Three joints of a small gimbal are closed by the same lid: two pods and a motor housing. Each has a motor or bearing seat that is loaded or screwed from outside, with leads leaving to one side. Dimensions are from the joint's axis; the lid's outside should be flush with the end face.

- The round room to close is about Ø18.9, in a pod of Ø21.
- The lid sinks into a recess in the end face, 0.9 deep: Ø19.1, with a tail 10.8 wide that ends at 13.4. The bosses below end at its floor.
- A way for leads, 7.0 wide, runs from it in one direction to 13.4 from the axis. The arm that holds it is 12.8 wide and ends at 14.2.
- Two bosses stand at radius 8.1, square to the leads' way, with Ø1.15 pilots for M1.4 countersunk screws, heads Ø2.7.
- It sees fingers, knocks and sun, and comes off for service.
- 60,000 a year.

One keyhole-shaped plate serves all three joints, so a single two-plate tool in PA6-GF30 makes 60,000 a year. A disc of Ø18.9 closes the room. A tail 10.6 wide reaches 13.3 from the axis and covers the leads' way with 1.8 mm to spare on each side. The corners between disc and tail are rounded at R1.5.

It is 0.9 thick. That just holds the countersink, about 0.7 deep, with 0.2 of plain hole under it, so the screws sit flush.

The bosses' radius is the tight point: 8.1 plus the countersink's 1.39 is 9.49, against a rim at 9.45. The countersink therefore nicks the edge at the surface. I accept that, because a larger disc would thin the pod's wall.

The model, in build123d:

```python
"""Joint cover. The cover of each pod and of the roll housing; its outside lies at z = 0."""

from functools import cache
from math import cos, radians, sin
from build123d import *

COVER_T = 0.9
CLEAR_D = 1.5
CSK_D, CSK_LAND = 2.7, 0.1
COVER_SCREW_R = 8.1
COVER_ANGLES = (0, 180)
COVER_D, TAIL_W, TAIL_L, TAIL_BLEND = 18.9, 10.6, 13.3, 1.5
OVER = Rotation(180, 0, 0)


def polar(radius, angles):
    return [(radius * cos(radians(a)), radius * sin(radians(a))) for a in angles]


def outline(plane, *corners):
    """A closed sketch through corners; a third number rounds that corner."""
    with BuildSketch(plane) as sketch:
        Polygon(*[c[:2] for c in corners], align=None)
        for corner in corners:
            if len(corner) == 3:
                fillet(sketch.vertices().sort_by_distance((*corner[:2], 0))[0], corner[2])
    return sketch.sketch


def keyhole(plane, grow, length=TAIL_L):
    """Outline of the covers: a disc with a tail toward -y."""
    with BuildSketch(plane) as sketch:
        Circle(COVER_D / 2 + grow)
        Rectangle(TAIL_W + 2 * grow, length + grow, align=(Align.CENTER, Align.MAX))
        fillet(sketch.vertices().filter_by_position(Axis.Y, -COVER_D / 2, -1), TAIL_BLEND - grow)
        fillet(sketch.vertices().group_by(Axis.Y)[0], 0.4 + grow)
    return sketch.sketch


@cache
def countersink(depth):
    """Room for a flush M1.4 screw whose head lies at z = 0."""
    cone = (CSK_D - CLEAR_D) / 2
    with BuildPart() as room:
        revolve(outline(Plane.XZ, (0, 0.1), (CSK_D / 2 + 0.04, 0.1), (CSK_D / 2 + 0.04, 0.04 - CSK_LAND), (CLEAR_D / 2, -CSK_LAND - cone), (CLEAR_D / 2, -depth), (0, -depth)), Axis.Z)
    return room.part


def cover_screws(seat=Location()):
    """Places of the screws of a joint's cover."""
    return [seat * Location(spot) * OVER for spot in polar(COVER_SCREW_R, COVER_ANGLES)]


with BuildPart() as cover:
    extrude(keyhole(Plane.XY, 0), amount=COVER_T)
    with Locations(cover_screws()):
        add(countersink(2), mode=Mode.SUBTRACT)

result = cover.part
```
